Each side of our pump's aluminium crankcase has an opening large enough to pass the crankshaft. This part fills it and carries the shaft's taper roller bearing. Two per pump, 600 a year.

Datum: the outer face of the crankcase boss; depths run inward.
- Crankcase: recess 207 mm wide and 10 mm deep, then a 160 mm bore to 42 mm, where the crank chamber begins. Four M10 holes in the recess floor, on a 184 mm circle, at 45° to the vertical.
- Bearing cup: 120 mm outside, lying from 9 to 34 mm. It must slide, because shims set the end play.
- Bearing cover: a 206 mm flange on the datum face, with a spigot reaching 8.45 mm into the cup's bore. The same M10 screws hold it.

The radial load is about 35 kN, belt pull included. Oil splashes inside. The part must come out of its tight bore without prying.

Steel, C45, suits the sliding cup. An aluminium seat would grow about 120 × 11×10⁻⁶ × 50 = 0.07 mm more than the bearing over 50 °C, and the cup would go loose.

It is turned. The 120.02 mm bore and the 159.94 mm spigot are finished in one chucking, so that they run true to each other. The bore goes straight through without a shoulder: the cover and shims locate the cup, which is free to slide. The load gives 35,000 / (120 × 25) = 12 MPa under the cup.

A 206 mm flange, 10 mm thick, fills the recess and brings the outer face flush for the cover. An O-ring groove in the spigot, 18 mm from that face, keeps the oil in.

Besides the four 11 mm screw holes, the flange has two M10 holes at top and bottom. Two cover screws turned into them push against the recess floor and jack the housing out.

The part in FreeCAD (millimetres):

```python
"""Bearing housing."""

import math

import FreeCAD as App
import Part
from FreeCAD import Vector

PLAY = 0.06
GROOVE_W = 4
GROOVE_DEPTH = 2.4
M10_CLEAR = 11
ROOM_HALF = 143
BOSS_Y = 185
OPENING_D = 160
RECESS_Y = 175
BEARING_OD = 120
CUP_SEAT = BEARING_OD + 0.02
COVER_D = 206
COVER_CIRCLE = 184
JACK_HOLES = [(0, s * COVER_CIRCLE / 2) for s in (-1, 1)]  # two cover screws draw the housing out here


def groove(bore, z):
    """The groove for an O-ring that seals in this bore."""
    base = Vector(0, 0, z - GROOVE_W / 2)
    outer = Part.makeCylinder((bore + 1) / 2, GROOVE_W, base)
    inner = Part.makeCylinder(bore / 2 - GROOVE_DEPTH, GROOVE_W, base)
    return outer.cut(inner)


def circles(shape):
    return [e for e in shape.Edges if isinstance(e.Curve, Part.Circle)]


flange = BOSS_Y - RECESS_Y
length = BOSS_Y - ROOM_HALF

spigot = Part.makeCylinder((OPENING_D - PLAY) / 2, length, Vector(0, 0, -length))
spigot = spigot.makeChamfer(1.5, [e for e in circles(spigot) if e.Curve.Center.z < -length / 2])

housing = Part.makeCylinder(COVER_D / 2, flange, Vector(0, 0, -flange))
housing = housing.makeChamfer(0.5, circles(housing))
housing = housing.fuse(spigot).removeSplitter()

cuts = [
    Part.makeCylinder(CUP_SEAT / 2, length + 2, Vector(0, 0, -length - 1)),
    Part.makeCone(CUP_SEAT / 2, CUP_SEAT / 2 + 1, 1, Vector(0, 0, -1)),
    groove(OPENING_D, -flange - 8),
]
for angle in (45, 135, 225, 315):
    a = math.radians(angle)
    x, y = COVER_CIRCLE / 2 * math.cos(a), COVER_CIRCLE / 2 * math.sin(a)
    cuts.append(Part.makeCylinder(M10_CLEAR / 2, flange + 2, Vector(x, y, -flange - 1)))
for x, y in JACK_HOLES:
    cuts.append(Part.makeCylinder(10 / 2, flange + 2, Vector(x, y, -flange - 1)))

for tool in cuts:
    housing = housing.cut(tool)

result = housing.removeSplitter()
Part.show(result)
```
